- Covers the screw head at each end of a damper's pivot pin, on the outside of a prosthetic knee, and keeps dirt out.
- Datum: the outer face of the metal insert it sits in.
- Insert: a bore 10.6 mm across and 4.9 mm deep with a 0.4 mm chamfer. A groove in its wall is 11.4 mm across and 1.1 mm wide, with its middle 1.7 mm below the face.
- In the bore stands a button-head screw, 9.5 mm across. Its top is 2.15 mm below the face.
- Trousers brush over it, so nothing may stand out more than 1 mm.
- It must go in by thumb and come out again for service.
- 3,000 a year.

A cap that snaps past a 10.6 mm bore and can be prised out again has to give, so it is moulded in TPU.

Its body fills the bore at 10.6 mm. A bead stands out 0.35 mm, to 11.3 mm across, and settles in the 11.4 mm groove. The bead's inner side is a ramp that squeezes the cap as it is pushed in. Its outer side is square, so it holds.

The underside is hollowed 2 mm deep in the middle, with walls that slope outward to a thin rim. The screw's rounded head fits into this hollow, and the rim can flex inward while the bead passes.

The top is a low dome with a bevelled edge. The bevel starts 0.4 mm below the insert's face and the crown ends 0.6 mm above it, so cloth finds nothing to catch on.

CAD program (CadQuery, mm):

```python
"""Pivot cap. Its inner rim lies at z = 0 and z points outward; the insert's outer face is at z = 3."""

import cadquery as cq

PIVOT_CAP_D = 10.6

BEAD_Z = 1.3
BEAD_H = 0.35
BEAD_W = 1.1

r = PIVOT_CAP_D / 2

result = (
    cq.Workplane("XZ")
    .moveTo(0, 2)
    .lineTo(r - 2.4, 2)
    .lineTo(r - 0.9, 0)
    .lineTo(r - 0.3, 0)
    .lineTo(r, BEAD_Z - BEAD_W / 2)
    .lineTo(r + BEAD_H, BEAD_Z + 0.1)
    .lineTo(r + BEAD_H, BEAD_Z + BEAD_W / 2)
    .lineTo(r, BEAD_Z + BEAD_W / 2)
    .lineTo(r, 2.6)
    .lineTo(r - 0.8, 3.2)
    .radiusArc((0, 3.6), -((r - 0.8) ** 2 + 0.4 ** 2) / 0.8)
    .close()
    .revolve(360, (0, 0, 0), (0, 1, 0))
)
```
